A control case sits on a trolley. The operator can turn it or lift it off after pulling a spring plunger. Your part is the pivot under the case.

Measure from the top face of the fixed socket, downward.

- Socket: 36 mm bore, 26 mm deep, with a closed floor. Its rim carries the case's tray.
- Plunger: 6 mm pin, centre 13 mm down. It comes in radially and stops 12 mm from the axis. The case locks in one direction only.
- Tray and case floor, together 7 mm thick, lie on the pivot. M5 x 16 screws come down through them.

The case weighs 5 kg. The hardest knock is 200 N at 180 mm from the axis, trying to turn it while locked. Rain and grit get in. 120 a year.

The pivot centres the case and takes the plunger; the socket's rim bears the weight. So it must not touch the socket's floor: I make it 24 mm long, which leaves 2 mm for dirt.

It is turned from 304 to 35.9 mm, so it turns by hand with 0.1 mm of play. A 1 mm chamfer at the foot helps it find the bore.

The knock gives 36 N m. The pin enters by 6 mm and bears from 12 to 18 mm from the axis, 15 mm on average, so it pushes with 36 / 0.015 = 2,400 N. The hole's edge carries 2,400 / (6 × 6) = 67 MPa. Stainless steel takes that without the hole wearing oval. The hole is 6.2 mm wide and 8 mm deep, so the pin reaches its own stop first.

Three M5 threads on a 10 mm radius hold the tray. They stand at 60, 180 and 300 degrees from the lock hole, which keeps them clear of it. Each is tapped 11 mm deep for 9 mm of screw.

The model, in FreeCAD:

```python
"""Swivel pivot. z rises from its foot at 0 to its top at 24, which is level with the socket's top face."""

import FreeCAD as App
import Part
from FreeCAD import Vector
from math import cos, radians, sin, tan

DOWN = Vector(0, 0, -1)


def polar(r, angle, z=0):
    return Vector(r * cos(radians(angle)), r * sin(radians(angle)), z)


def radial(r, z, angles, *sizes):
    """Holes that point at the axis from radius r."""
    return [(polar(r, a, z), polar(-1, a), *sizes) for a in angles]


def axial(r, z, angles, along, *sizes):
    """Holes on a pitch circle."""
    return [(polar(r, a, z), along, *sizes) for a in angles]


# diameter, height, foot chamfer, top chamfer
PIVOT = (35.9, 24, 1, 0.5)
# diameter, depth, tap, tap depth
PIVOT_SCREWS = axial(10, 24, (60, 180, 300), DOWN, 4.2, 14, 5, 11)
PIVOT_LOCK = radial(17.95, 11, (0,), 6.2, 8)


def chamfered(d, height, foot, top):
    """The turned body with its chamfers."""
    body = Part.makeCylinder(d / 2, height)
    body = body.makeChamfer(foot, [e for e in body.Edges if abs(e.CenterOfMass.z) < 0.01])
    return body.makeChamfer(top, [e for e in body.Edges if abs(e.CenterOfMass.z - height) < 0.01])


def drill(shape, bores):
    """Cuts holes into the part."""
    tools = []
    for at, along, d, depth, *tap in bores:
        tip = d / 2 / tan(radians(59))
        tool = Part.makeCylinder(d / 2, depth, at, along)
        tool = tool.fuse(Part.makeCone(d / 2, 0, tip, at + along * depth, along))
        if tap:
            tap_d, tap_depth = tap
            tool = tool.fuse(Part.makeCylinder(tap_d / 2, tap_depth, at, along))
        tools.append(tool.removeSplitter())
    return shape.cut(tools)


part = chamfered(*PIVOT)
part = drill(part, PIVOT_SCREWS + PIVOT_LOCK)

result = part.removeSplitter()
Part.show(result)
```
